A robot's ankle rolls sideways between two uprights on its base. Please design the front one, which the roll drive turns against. Datum: the roll axis, at the ankle's middle; x rearward, z up.

The drive's output face is at x = −72 and looks forward. It has a 70 mm flange, a spigot 30 mm across and 3 mm high, and M6 threads at ten of twelve places on a 58 mm circle; the top and bottom places are free. A 6 mm dowel stands 29 mm below the axis. Leads enter along the axis.

The base plate's top is at z = −121, with M8 threads at x = −82, y = ±63.

Roll must end at ±20°. The ankle carries two lugs for this, centred 34° either side of straight down, 12° wide, at radius 53 to 62 and reaching to x = −70. Screw heads between them reach x = −62.5.

Loads: 484 N m about the axis, 2 kN down. Indoors, 100 a year.

The drive's peak torque tries to tip the upright sideways, so it gets a wide foot: 150 mm, with M8 screws 126 mm apart. The one on the pulled side then takes 484 / 0.126 = 3.8 kN.

I mill it from 7075, with a body 20 mm thick. The column is 84 mm wide. Below the recess, where it is solid, bending gives 484,000 / (20 × 84² / 6) = 21 MPa.

The drive's screws need a short grip and room for their heads. A 72 mm recess from the front leaves a 7 mm floor, with the 30 mm spigot bore, ten clearance holes and a reamed dowel hole. The leads pass through the same bore.

The end stop is part of the piece: a lug straight below the axis, 16° wide, at radius 53 to 60. It stands 8.5 mm proud, to x = −63.5, so it passes 1 mm over the screw heads and meets the ankle's lugs over 6.5 mm. Half its width plus half of theirs is 14°, which leaves the 20° each way.

The model, in FreeCAD:

```python
"""Front pedestal. One of the two uprights that the ankle rolls between."""

import math
import FreeCAD as App
import Part
from FreeCAD import Vector

ROLL_Z = 279
LEAD = 0.5  # lead-in chamfer
CORNER = 10  # inside corners that the large cutter leaves
CLEAR = {3: 3.4, 4: 4.5, 5: 5.5, 6: 6.6, 8: 9}
X = Vector(1, 0, 0)
Z = Vector(0, 0, 1)

HUB = (70, 11.5, 58, 6, 10)  # diameter, height, bolt circle, thread, count
SPIGOT = 30
DOWEL = 6
PLATE_T = 8
TOP_Z = 150
FORK_IN = 72
HUB_FLOOR = 7  # under the output screws of a fork
STOP_BORE = 106
FORK_LUG = (60, 16, 8.5)  # radius, span in degrees, height
STOP_LUG = 180  # degrees from the link's top
PEDESTAL_T, PEDESTAL_R, PEDESTAL_HALF, PEDESTAL_FOOT, PEDESTAL_BOLT = 20, 42, 75, 22, 63
RECESS = 72  # for screws and cable


def polar(radius, angle):
    return radius * math.cos(math.radians(angle)), radius * math.sin(math.radians(angle))


def on_face(u, v, depth=0):
    """A point from u (up) and v (along y) on the inner face, or at a depth behind it."""
    return Vector(-FORK_IN - depth, v, u)


def hub_bolts():
    """Two places of the circle stay free: one for the dowel, the other for the cables."""
    count = HUB[4] + 2
    places = [polar(HUB[2] / 2, 360 * k / count) for k in range(count)]
    return [p for p in places if abs(p[1]) > 1]


def fork_lug():
    """A piece of a ring round the joint's output."""
    radius, span, height = FORK_LUG
    angles = (STOP_LUG - span / 2, STOP_LUG, STOP_LUG + span / 2)
    outer = [on_face(*polar(radius, a), -height) for a in angles]
    inner = [on_face(*polar(STOP_BORE / 2, a), -height) for a in angles]
    wire = Part.Wire([
        Part.Arc(*outer).toShape(),
        Part.LineSegment(outer[2], inner[2]).toShape(),
        Part.Arc(*reversed(inner)).toShape(),
        Part.LineSegment(inner[0], outer[0]).toShape(),
    ])
    return Part.Face(wire).extrude(-X * height)


def fork_eye():
    """What is cut from the eye: the spigot's bore and a recess for screws and cable."""
    corners = [(0, 0), (SPIGOT / 2 + LEAD, 0), (SPIGOT / 2, LEAD), (SPIGOT / 2, HUB_FLOOR),
               (RECESS / 2, HUB_FLOOR), (RECESS / 2, PEDESTAL_T), (0, PEDESTAL_T), (0, 0)]
    section = Part.Face(Part.makePolygon([on_face(0, r, depth) for r, depth in corners]))
    return section.revolve(Vector(0, 0, 0), X, 360)


def pedestal_holes():
    low = TOP_Z + PLATE_T - ROLL_Z
    middle = -FORK_IN - PEDESTAL_T / 2
    holes = [Part.makeCylinder(CLEAR[8] / 2, PEDESTAL_FOOT, Vector(middle, y, low), Z)
             for y in (-PEDESTAL_BOLT, PEDESTAL_BOLT)]
    holes += [Part.makeCylinder(CLEAR[HUB[3]] / 2, HUB_FLOOR, on_face(*p), -X) for p in hub_bolts()]
    holes.append(Part.makeCylinder((DOWEL + 0.03) / 2, HUB_FLOOR, on_face(-HUB[2] / 2, 0), -X))
    return holes


low = TOP_Z + PLATE_T - ROLL_Z
foot_top = low + PEDESTAL_FOOT

corners = [(0, PEDESTAL_R), (foot_top, PEDESTAL_R), (foot_top, PEDESTAL_HALF), (low, PEDESTAL_HALF),
           (low, -PEDESTAL_HALF), (foot_top, -PEDESTAL_HALF), (foot_top, -PEDESTAL_R), (0, -PEDESTAL_R)]
points = [on_face(u, v) for u, v in corners]
edges = [Part.LineSegment(a, b).toShape() for a, b in zip(points, points[1:])]
edges.append(Part.Arc(points[-1], on_face(PEDESTAL_R, 0), points[0]).toShape())
pedestal = Part.Face(Part.Wire(edges)).extrude(-X * PEDESTAL_T)

for y, radius in ((PEDESTAL_R, CORNER), (PEDESTAL_HALF, 3)):
    pedestal = pedestal.makeFillet(radius, [
        e for e in pedestal.Edges
        if e.BoundBox.XLength > PEDESTAL_T - 0.01
        and abs(e.CenterOfMass.z - foot_top) < 0.01
        and abs(abs(e.CenterOfMass.y) - y) < 0.01])

pedestal = pedestal.fuse(fork_lug()).removeSplitter()
pedestal = pedestal.cut(fork_eye())
pedestal = pedestal.cut(pedestal_holes())

result = pedestal.removeSplitter()
Part.show(result)
```
